A traverse rests by its weight on two fixed round bars and drives along them by pinions on top. If somebody lifts it, the pinions must not jump out of mesh. Three small catches under the bars prevent that.

- Bar: 12 mm across, stainless, its axis 8 mm out from the mounting face.
- Mounting: an M3 thread, its axis square to the bar and 9.1 mm below the bar's axis. One of the faces is only 3 mm thick.
- No contact in normal running; the teeth are 2.25 mm deep.
- Lifting load: up to 50 N on one catch.
- They come off whenever the traverse is lifted out for service.
- 1,200 a year.

A plain round spacer under a screw head is enough, since it works whichever way it is turned. At 6 mm diameter it stands 9.1 − 6 − 3 = 0.1 mm below the bar, far less than the depth of the teeth. The play of its 3.2 mm bore on the screw could let it rise by that much, so it is held down while the screw is tightened.

It is 9 mm long, so it reaches 1 mm past the bar's lowest line, and an M3 × 12 screw still fills the 3 mm thread.

Under 50 N at 8 mm the moment is 400 N mm. The section modulus round the 3.2 mm bore is 19.5 mm³, which gives 21 MPa. To keep the foot from tilting, the screw must pull with 400/2.7 = 148 N, which an M3 easily does.

Brass turns fast from rod; the keepers are then nickel-plated.

The model, in OpenSCAD:

```openscad
// Keeper. Under a rack; it keeps the pinion in mesh, and takes the load if the arm is lifted.

$fn = 96;

SMALL_LEAD_IN = 0.3;
KEEPER_D = 6;
KEEPER_L = 9;
KEEPER_BORE = 3.2;
eps = 0.01;

module disc(d, z0, z1) {
    translate([0, 0, z0])
        cylinder(d = d, h = z1 - z0);
}

module keeper() {
    difference() {
        hull() {
            disc(KEEPER_D, SMALL_LEAD_IN, KEEPER_L - SMALL_LEAD_IN);
            disc(KEEPER_D - 2 * SMALL_LEAD_IN, 0, KEEPER_L);
        }
        disc(KEEPER_BORE, -eps, KEEPER_L + eps);
    }
}

keeper();
```
